- The turning cone of a hand coffee mill: it draws beans down, cracks them and grinds them against a fixed ring. It turns clockwise, seen from above.
- Datum: the top of the 22 mm flange on which it sits; heights run upwards.
- The flange belongs to a plastic base with a stem, 12.94 mm across at the datum and narrowing 0.6° a side. Four ribs at 90° on the stem, 2.5 mm wide and 4.5 mm tall, reach 8.7 mm radius and drive the cone.
- Two snap barbs on the stem hook over the cone's top at 18.6 mm.
- Fixed ring: exit 30.2 mm across, narrowing at 25° from the axis to a 26 mm throat 4.5 mm higher, then opening to 28.4 mm at 14 mm above the exit. It has 42 fine and 12 coarse teeth.
- With the burrs touching, the ring's exit is 0.4 mm above the datum.
- 4 N m in a jam, stones included; rinsed in water; 100,000 needed yearly.

I make the cone from 420 stainless, powder injection moulded and hardened to 52 HRC: hard enough to cut and less brittle than a ceramic when it meets a stone. All flutes and teeth must draw straight out of the mould. That sets the steep flank of the five flutes at 60° in plan, so that it opens upwards all the way. At 55° it would lean back by 0.06 mm between 13 and 7.5 mm above the flange, and catch.

The lower band slopes 30° from the axis, 5° more than the ring, so the gap closes steadily towards the exit. It ends in a 31 mm rim, wider than the exit, so raising the cone brings the teeth into contact.

Five deep flutes, swept 28° round the cone, take whole beans at the top and feed them down as it turns. Forty fine teeth do the finishing. The ring has 42, so only two pairs meet at the same moment.

The bore is 13.0 mm at the flange and drafted like the stem, which centres the cone within 0.03 mm. Four recesses take the ribs with 0.2 mm of play. The cone's top is 18.5 mm above the flange, 0.1 mm under the barbs.

CAD program (CadQuery, mm):

```python
"""Inner burr. Swept flutes crack the beans and feed the fine teeth as it turns clockwise.

z = 0 is the underside of the rim, 1.5 mm below the datum: the flange's top is at z = FLANGE_SUNK.
"""

from math import cos, radians, sin, tan
import cadquery as cq

TAPER = 0.6
PLAY = 0.2
DRAFT = tan(radians(TAPER))
BORE_D = 8  # only sets CLEAR_R; the cone's own bore is 2 * STEM_R
CONE_R, CONE_H, CONE_ANGLE, CONE_RIM, CONE_BAND, CONE_TOP_R = 15.5, 20, 30, 1.2, 7, 10
WAIST_R = CONE_R - (CONE_BAND - CONE_RIM) * tan(radians(CONE_ANGLE))
CONE_FLUTES = 5, [(7.5, 0, CONE_H + 0.5), (8, 3.8, 14.5), (9.6, 15, 9), (14.2, 28, 5.2)], (60, -80)  # at 55 the steep flank would catch in the mould
CONE_FINE = 40, [(WAIST_R - 0.9, 0, CONE_BAND + 6), (WAIST_R - 0.6, 0.5, CONE_BAND), (CONE_R + 0.1, 10, 1.1)], (40, -65)
FLANGE_R = 11
FLANGE_SUNK = 1.5
STEM_R = 6.5
RIBS, RIB_W, RIB_R, RIB_H = 4, 2.5, 8.7, 4.5
CLEAR_R = BORE_D / 2 + 0.25  # where the recesses start, inside the cone's bore


def polar(r, angle, z=0):
    """The vector to radius r at an angle in degrees, at height z."""
    return cq.Vector(r * cos(radians(angle)), r * sin(radians(angle)), z)


def gashes(count, root, flanks, reach, ruled=True):
    """The vees between the cone's teeth; each flank keeps one direction in plan at all heights."""
    points = [polar(r, angle, z) for r, angle, z in root]
    vee = cq.Solid.makeLoft(
        [cq.Wire.makePolygon([p, *(p + polar(reach, a) for a in flanks)], close=True) for p in points], ruled
    )
    return cq.Workplane().newObject(
        [vee.rotate(cq.Vector(0, 0, 0), cq.Vector(0, 0, 1), i * 360 / count) for i in range(count)]
    )


cone = (
    cq.Workplane("XZ")
    .polyline([
        (STEM_R, FLANGE_SUNK), (FLANGE_R + 0.2, FLANGE_SUNK), (FLANGE_R + 0.5, 0), (CONE_R, 0), (CONE_R, CONE_RIM),
        (WAIST_R, CONE_BAND), (CONE_TOP_R, CONE_H), (STEM_R - (CONE_H - FLANGE_SUNK) * DRAFT, CONE_H),
    ])
    .close()
    .revolve(360, (0, 0, 0), (0, 1, 0))
    # the bore's lower rim, second smallest circle after its upper one
    .edges(cq.selectors.RadiusNthSelector(1))
    .fillet(0.8)
    .cut(gashes(*CONE_FINE, reach=3))
    .cut(gashes(*CONE_FLUTES, reach=20, ruled=False))
)

# recesses for the base's ribs
recess = cq.Sketch().rect(RIB_R + PLAY - CLEAR_R, RIB_W + PLAY).vertices().fillet(0.7)
recesses = (
    cq.Workplane("XY")
    .polarArray((CLEAR_R + RIB_R + PLAY) / 2, 45, 360, RIBS)
    .placeSketch(recess)
    .extrude(RIB_H + 0.3, taper=1)
    .translate((0, 0, FLANGE_SUNK))
)

result = cone.cut(recesses)
```
